Design the outer housing of a metal cage that takes four SFP+ modules side by side and screens them. It forms the roof, both sides and the rear.

Datum: underside of the cage's floor, middle of the mouth; y runs inward.
- Ports: 14 x 8.95 clear, pitch 14.25. The cage is 48.8 long.
- Floor: 0.25 thick, 57.25 wide, from the mouth to y = 37.5, notched for pins at the sides.
- Three dividers at x = 0 and ±14.25, with roof tabs 3 x 0.25 at y = 18, 30 and 42.
- Circuit board: 1.6 thick, its top 0.3 below the datum. Plated 1.0 holes at x = ±28.5, y = 23, 29, 35 and 44, and at y = 48.7, 5.4 to each side of every port's middle.
- Spring fingers are welded round the outside from y = 9 to 13.
- Outside at most 57.3 x 9.5.

A module may be pulled with 90 N, and each gives off about 1 W at 10 Gbit/s. 80,000 a year.

Walls of 0.25 mm are what the pitch leaves: 14.25 less a 14 mm port. I take 304 stainless strip, stamped and bent down on three sides from the roof. It has no zinc to boil out when floor, dividers and fingers are laser welded to it. Nickel plating follows the welding, for good contact at the pins.

Sixteen pins go into the board, eight along the sides and eight at the rear, so that the rear wall is earthed too. Each is 1.1 wide in a 1.0 hole and has a slot of 0.3 that lets it spring in. It keeps its 1.1 only for 0.4 beside the slot's middle and narrows to 0.9 above and below the slot. At 1.1 all the way down to the tip's taper, it would be solid for 0.2 below the slot: 0.1 too wide, it would scrape the hole's plating on its way through. At 0.9 it measures 0.93 across its corners and passes freely. Shoulders 1.6 wide stand on the board and set the 0.3 gap. If these pins alone took the 90 N, the eight in the sides would carry nearly all of it, since the thin rear wall bends, and a module in an outer port would put seven eighths on the four pins of its own side: 20 N each, or 98 MPa beside the slot's middle, and 131 MPa at the slot's ends, where the pin is 0.9 wide. Soft 304 yields in shear at about 120 MPa, so the dividers' own twelve pins must share the load; with them the worst pin carries about 11 N, or 75 MPa at the slot's ends. They go into 1.0 holes too, so I ask the dividers' designer for the same outline: 0.9 wide, and 1.1 only beside the slot's middle.

Nine roof slots of 0.4 x 3.2 take the dividers' tabs. Four round vents over each port let heat out. At 2.8 across they stay under a tenth of the 29 mm wavelength at 10.3 GHz. They start behind the finger band.

CAD program (CadQuery, mm):

```python
"""Cage shell. Cage pieces have their origin on the floor's underside, in the middle of the mouth."""

import cadquery as cq

PORT_PITCH = 14.25
PORT_H = 8.95
CAGE_L = 48.8
CAGE_T = 0.25
PORT_X = [PORT_PITCH * (k - 1.5) for k in range(4)]
WALL_X = [PORT_PITCH * (k - 2) for k in range(5)]
CAGE_W = 4 * PORT_PITCH + CAGE_T
CAGE_H = PORT_H + 2 * CAGE_T
PIN_Y = (23, 29, 35, 44)
PIN_W = 1.1  # beside the slot's middle
PIN_CREST = 0.4  # length of the pin at that width
PIN_NECK = 0.9  # above and below the slot, where the solid pin must clear its 1.0 hole
PIN_L = 2.2
PIN_EYE = (1.4, 0.3)
CAGE_LIFT = 0.3
PIN_SHOULDER = 1.6
REAR_PIN_X = [x + side * 5.4 for x in PORT_X for side in (-1, 1)]  # they earth the cage's rear wall
TAB_Y, TAB_W, SLOT_W = (18, 30, 42), 3, 0.4  # dividers' tabs in the roof
BOARD_T = 1.6


def block(width, front, back, top, edges, radius):
    """Block from the walls' lower edge up to top, with the given edges rounded."""
    return (
        cq.Workplane("XY", origin=(0, front, CAGE_T))
        .box(width, back - front, top - CAGE_T, centered=(True, False, False))
        .edges(edges)
        .fillet(radius)
    )


def cage_pins(plane, origin, places=PIN_Y):
    """Row of pins, half the sheet to each side of the plane."""
    half, neck, shoulder = PIN_W / 2, PIN_NECK / 2, PIN_SHOULDER / 2
    middle, crest = -CAGE_LIFT - BOARD_T / 2, PIN_CREST / 2
    spring = (PIN_EYE[0] - PIN_EYE[1]) / 2  # the pin widens only where the slot has its full width
    pins = cq.Workplane(plane, origin=origin)
    for y in places:
        pins = pins.polyline([
            (y - shoulder, CAGE_T),
            (y - shoulder, -CAGE_LIFT),
            (y - neck, -CAGE_LIFT),
            (y - neck, middle + spring),
            (y - half, middle + crest),
            (y - half, middle - crest),
            (y - neck, middle - spring),
            (y - neck, 0.5 - PIN_L - CAGE_LIFT),
            (y - half / 2, -PIN_L - CAGE_LIFT),
            (y + half / 2, -PIN_L - CAGE_LIFT),
            (y + neck, 0.5 - PIN_L - CAGE_LIFT),
            (y + neck, middle - spring),
            (y + half, middle - crest),
            (y + half, middle + crest),
            (y + neck, middle + spring),
            (y + neck, -CAGE_LIFT),
            (y + shoulder, -CAGE_LIFT),
            (y + shoulder, CAGE_T),
        ]).close()
    return (
        pins.pushPoints([(y, middle) for y in places])
        .slot2D(*PIN_EYE, 90)
        .extrude(CAGE_T / 2, both=True)
    )


m, side, length = CAGE_T / 2, WALL_X[-1], CAGE_L - 2 * CAGE_T

# roof and side walls
bend = "|Y and >Z"
shell = block(CAGE_W, 0, length, CAGE_H, bend, 2 * CAGE_T).cut(
    block(CAGE_W - 2 * CAGE_T, 0, length, CAGE_H - CAGE_T, bend, CAGE_T)
)

# rear wall, bent down from the roof
bend = "|X and >Z and >Y"
rear_w = CAGE_W - 4 * CAGE_T
rear = block(rear_w, length - 1, CAGE_L, CAGE_H, bend, 2 * CAGE_T).cut(
    block(rear_w, length - 1, CAGE_L - CAGE_T, CAGE_H - CAGE_T, bend, CAGE_T)
)

openings = (
    cq.Workplane("XY", origin=(0, 0, CAGE_H))
    .pushPoints([(x, y) for x in WALL_X[1:-1] for y in TAB_Y])
    .rect(SLOT_W, TAB_W + 0.2)
    .pushPoints([(x, y) for x in PORT_X for y in (19, 26, 33, 40)])
    .circle(1.4)  # vents
    .extrude(-CAGE_T)
)

result = (
    shell.union(rear)
    .union(cage_pins("YZ", (-side, 0, 0)))
    .union(cage_pins("YZ", (side, 0, 0)))
    .union(cage_pins("XZ", (0, CAGE_L - m, 0), REAR_PIN_X))
    .cut(openings)
)
```
